Carries the load on top of a slotted air cylinder and joins it to the piston inside. In mm: x from mid-length, z from the barrel's underside.

- Load: eight M6 threads at x ±30 and ±60, y ±15; 6,600 N up or down, 550 N sideways.
- Barrel: oval bore 38 x 24.6 at z 24.5; slot 12 wide where it meets the bore, 8 at z 37.8, 6 at its narrowest from z 39, 7 at the top; top face z 45.
- Inner band, 12.2 wide and 4.4 high, passes with its underside at z 28.3. Outer band, 16 wide, passes at z 50.2.
- Piston heads begin at x ±48: oval sockets 31.8 x 18.4, 10.2 deep, M3 screws from below at x ±53.5.
- Bearing strips under y ±15: 6.6 wide, 3 thick, 5 mm pegs at x ±30.
- Slot strips: 3 mm pegs at x ±30, z 43.3.
- Band ramps: 3.2 thick, with forks that reach 5 over the web's ends and are open from z 33.4 to 48.8.
- End pieces: tongues 20.4 x 2.5, 20 long, with a 7.4 mm catch 6.2 in.
- Height limit: z 70. 3,000 a year.

A bolted joint between table and piston would have to fit in a 6 mm slot, so I make table, web and piston body one 6063-T6 extrusion. The section also gives the tunnel for the outer band, the channel for the inner one and the guides for the end pieces.

The web is 4.4 mm thick, 0.8 mm clear of the throat on each side, and 96 mm long. Less its two peg holes, 6,600 N gives 6,600 / (90 x 4.4) = 17 MPa. The body stays 0.7 mm clear of the bore, so only the heads and their seals touch it.

Both ends are milled back to oval tenons for the heads, leaving a table of 163 x 40 mm. The void in the body lies low, which leaves solid shoulders beside the band's channel to carry a pull into the tenons. I still estimate 157 MPa at their roots against a least yield of 170 MPa, so that needs a load test.

A shallow relief along the load face makes the load bear on the two rows of threads.

CAD program (build123d, mm):

```python
"""Carriage."""

from math import radians, tan
from build123d import *

WIDTH = 58
LOAD_FACE_Z = 62.1
LEAD_IN, EDGE = 0.5, 0.3  # chamfers
AXIS_Z = 24.5
BORE_W, BORE_H = 38, 24.6
BORE_R = BORE_H / 2
OVAL_FLAT = BORE_W - BORE_H  # every oval of piston and cap has these straight sides
SLOT_W = 7
TABLE_L, TABLE_W, TABLE_UNDER_Z, TABLE_R = 163, 40, 47, 1.5
INNER_HOLE_X, OUTER_HOLE_X, HOLE_ROW_Y = 30, 60, 15
LOAD_HOLES = [(x, y) for y in (-HOLE_ROW_Y, HOLE_ROW_Y) for x in (-OUTER_HOLE_X, -INNER_HOLE_X, INNER_HOLE_X, OUTER_HOLE_X)]
LOAD_THREAD, LOAD_DRILL = 9, 10.6
RELIEF_W, RELIEF = 16.6, 0.3  # along the middle of the load face, so that the load bears on the two rows of holes
LATCH_HOLE_D, LATCH_FROM_END = 8, 6.2
RIM, REBATE, REBATE_R = 1, 1.2, 2.1  # the end piece's flange lies flush in the table's end
TABLE_CORNERS = [(TABLE_W / 2, TABLE_UNDER_Z, 1), (TABLE_W / 2, LOAD_FACE_Z, TABLE_R),
                 (RELIEF_W / 2, LOAD_FACE_Z, 0), (RELIEF_W / 2 - RELIEF, LOAD_FACE_Z - RELIEF, 0)]
WEB_L, WEB_T, WEB_ROOT_R = 96, 4.4, 3.5  # 0.8 clear of the throat; its root follows the band's seat
KEEL_Z, KEEL_W = 45.6, 20.4
TUNNEL_W, TUNNEL_Z = 17.6, 48.6  # for the outer band
GUIDE_W, GUIDE_Z, ROOF_Z = 21, 55.8, 58.6  # for the end pieces
SHELF_GAP, SHELF_T = 4.8, 1.2  # two shelves stop a latch that is pressed down after 1.15; it lets go at 0.65
BODY_R = BORE_R - 0.7
BODY_VOID_R, BODY_VOID_Z = 4, 21.7  # the void lies low: solid shoulders carry a pull on the table into the tenons
CHANNEL_W, CHANNEL_KNEE_Z, CHANNEL_TOP_W, CHANNEL_Z = 14, 29.5, 8.6, 33.6  # for the inner band
RIDGE_W, RIDGE_Z = 7, 19.7  # metal for the head screws
TENON_L, TENON_R, TENON_PLAY = 10.2, 9.15, 0.03  # a push fit
TENON_Z = AXIS_Z - TENON_PLAY  # no play below, where the screw draws the head up to it
GATE_RELIEF_D, GATE_RELIEF = 10, 0.4  # room in the shoulder for the scar of the head's gate
GATE_RELIEF_Y = OVAL_FLAT / 2 + TENON_R + 0.2 + GATE_RELIEF_D / 2
HEAD_SCREW_X = 5.5
STRIP_W = 6.6
STRIP_SUNK, STRIP_PLAY = 1, 0.25
STRIP_HOLE_D = 5
STRIP_HOLES = [(x, y) for x, y in LOAD_HOLES if abs(x) == INNER_HOLE_X]
SLOT_STRIP_Z = 43.3
WEB_HOLE_D = 3
STANDING = (Align.CENTER, Align.CENTER, Align.MIN)


def outline(corners):
    """A closed sketch through corners (u, v, radius)."""
    with BuildSketch() as sketch:
        Polygon(*[(u, v) for u, v, _ in corners], align=None)
        for u, v, radius in corners:
            if radius:
                fillet(sketch.vertices().sort_by_distance((u, v, 0))[0], radius)
    face = sketch.face()
    return Sketch([face if face.normal_at().Z > 0 else -face])


def symmetric(half):
    """The corners of a half section, followed by their mirror images."""
    return [*half, *[(-u, v, radius) for u, v, radius in reversed(half)]]


def oval(radius):
    """A flat oval that runs parallel to the bore's."""
    with BuildSketch() as sketch:
        SlotCenterToCenter(OVAL_FLAT, 2 * radius)
    return sketch.sketch


def round_oval(section, flat=OVAL_FLAT):
    """A section (x, radius) carried round a flat oval about the x axis."""
    start = Plane.XZ.offset(flat / 2) * section
    with BuildPart() as ring:
        extrude(start, amount=flat, dir=(0, 1, 0))
        revolve(start, Axis((0, -flat / 2, 0), (1, 0, 0)), 180)
        add(ring.part.rotate(Axis.X, 180))
    return ring.part


def drilled(d, depth, point=140):
    """A blind hole down from z = 0, ending in the drill's point."""
    tip = d / 2 / tan(radians(point / 2))
    with BuildPart() as hole:
        revolve(Plane.XZ * outline([(0, 0, 0), (0, -depth - tip, 0), (d / 2, -depth, 0), (d / 2, 0, 0)]), Axis.Z)
    return hole.part


def tapped(d, core, thread, depth, sink=0.3):
    """A blind tapped hole down from z = 0, with its countersink and its core hole."""
    with BuildPart() as hole:
        add(drilled(core, depth))
        revolve(Plane.XZ * outline([(0, 0, 0), (0, -thread, 0), (d / 2, -thread, 0), (d / 2, -sink, 0), (d / 2 + sink, 0, 0)]), Axis.Z)
    return hole.part


def facing(origin, out):
    """The place of a hole or screw: its z axis points out of the work."""
    return Plane(origin, z_dir=out).location


def carriage_section():
    inner, outer = (HOLE_ROW_Y + side * (STRIP_W / 2 + STRIP_PLAY) for side in (-1, 1))
    table = [(WEB_T / 2, AXIS_Z + BODY_R, 0), (WEB_T / 2, KEEL_Z, 0.5), (KEEL_W / 2, KEEL_Z, 0.5), (inner, TABLE_UNDER_Z, 0.5),
             (inner, TABLE_UNDER_Z + STRIP_SUNK, 0.25), (outer, TABLE_UNDER_Z + STRIP_SUNK, 0.25), (outer, TABLE_UNDER_Z, 0.4), *TABLE_CORNERS]
    tunnel = [(TUNNEL_W / 2, TUNNEL_Z, 0.5), (TUNNEL_W / 2, GUIDE_Z - SHELF_T, 0.4), (SHELF_GAP / 2, GUIDE_Z - SHELF_T, 0.4), (SHELF_GAP / 2, GUIDE_Z, 0.3),
              (GUIDE_W / 2, GUIDE_Z, 0.3), (GUIDE_W / 2, ROOF_Z, 0.3)]
    with BuildSketch() as void:
        with Locations((0, BODY_VOID_Z)):
            add(oval(BODY_VOID_R))
        add(outline(symmetric([(CHANNEL_W / 2, BODY_VOID_Z, 0), (CHANNEL_W / 2, CHANNEL_KNEE_Z, 1), (CHANNEL_TOP_W / 2, CHANNEL_Z, 1)])))
        fillet([void.vertices().sort_by_distance((y, BODY_VOID_Z + BODY_VOID_R, 0))[0] for y in (-CHANNEL_W / 2, CHANNEL_W / 2)], 1)
        with Locations((0, RIDGE_Z)):
            RectangleRounded(RIDGE_W, BODY_VOID_R, 1, align=(Align.CENTER, Align.MAX), mode=Mode.SUBTRACT)
    with BuildSketch() as section:
        add(outline(symmetric(table)))
        with Locations((0, AXIS_Z)):
            add(oval(BODY_R))
        fillet([section.vertices().sort_by_distance((y, AXIS_Z + BODY_R, 0))[0] for y in (-WEB_T / 2, WEB_T / 2)], WEB_ROOT_R)
        add(outline(symmetric(tunnel)), mode=Mode.SUBTRACT)
        add(void.sketch, mode=Mode.SUBTRACT)
    return section.sketch


web_end, tenon_end = WEB_L / 2, WEB_L / 2 + TENON_L
tenon = [(web_end, 0, 0), (web_end, TENON_R, 0), (tenon_end - LEAD_IN, TENON_R, 0), (tenon_end, TENON_R - LEAD_IN, 0), (tenon_end, 0, 0)]
outward = (Align.MIN, Align.CENTER, Align.MIN)
with BuildPart() as end_cut:  # all but the table and a tenon for the head, open on top for the inner band
    with Locations((web_end, 0, 0)):
        Box(TABLE_L / 2, WIDTH, TABLE_UNDER_Z, align=outward)
        Box(TABLE_L / 2, TUNNEL_W, TUNNEL_Z + 1, align=outward)
    with Locations((0, 0, TENON_Z)):
        add(round_oval(outline(tenon)), mode=Mode.SUBTRACT)
    with Locations((web_end, 0, AXIS_Z)):
        Box(TABLE_L / 2, CHANNEL_W, BORE_R, align=outward)
    with Locations(facing((web_end - GATE_RELIEF, GATE_RELIEF_Y, AXIS_Z), (1, 0, 0))):
        Cylinder(GATE_RELIEF_D / 2, GATE_RELIEF, align=STANDING)
    extrude(Plane.YZ.offset(TABLE_L / 2) * outline(symmetric([(TABLE_W / 2 - RIM, KEEL_Z, 0), (TABLE_W / 2 - RIM, LOAD_FACE_Z - RIM, REBATE_R)])), amount=-REBATE)
with BuildPart() as table:
    extrude(Plane.YZ * outline(symmetric(TABLE_CORNERS)), amount=TABLE_L / 2, dir=(1, 0, 0))
    chamfer(table.edges().group_by(Axis.X)[-1], EDGE)
with BuildPart() as edge_break:  # round the table's end
    with Locations((TABLE_L / 2, 0, TABLE_UNDER_Z)):
        Box(2 * EDGE, WIDTH, LOAD_FACE_Z, align=STANDING)
    add(table.part, mode=Mode.SUBTRACT)
with BuildPart() as carriage:
    extrude(Plane.YZ * carriage_section(), amount=TABLE_L / 2, both=True)
    with PolarLocations(0, 2):
        add(end_cut.part, mode=Mode.SUBTRACT)
        add(edge_break.part, mode=Mode.SUBTRACT)
    with Locations(*[(x, y, LOAD_FACE_Z) for x, y in LOAD_HOLES]):
        add(tapped(6, 5, LOAD_THREAD, LOAD_DRILL, sink=0.4), mode=Mode.SUBTRACT)
    with Locations(*[(x, y, TABLE_UNDER_Z) for x, y in STRIP_HOLES]):
        Cylinder(STRIP_HOLE_D / 2, LOAD_FACE_Z - TABLE_UNDER_Z, align=STANDING, mode=Mode.SUBTRACT)  # the M6 core hole runs through
    with Locations(*[facing((end * INNER_HOLE_X, 0, SLOT_STRIP_Z), (0, -1, 0)) for end in (-1, 1)]):
        Cylinder(WEB_HOLE_D / 2, SLOT_W, mode=Mode.SUBTRACT)
    with Locations(*[(end * (TABLE_L / 2 - LATCH_FROM_END), 0, LOAD_FACE_Z - RELIEF) for end in (-1, 1)]):
        CounterSinkHole(LATCH_HOLE_D / 2, LATCH_HOLE_D / 2 + EDGE, LOAD_FACE_Z - RELIEF - ROOF_Z, 90)
    with Locations(*[(end * (web_end + HEAD_SCREW_X), 0, TENON_Z - TENON_R) for end in (-1, 1)]):
        Hole(3 / 2, TENON_R)  # M3

result = carriage.part
```
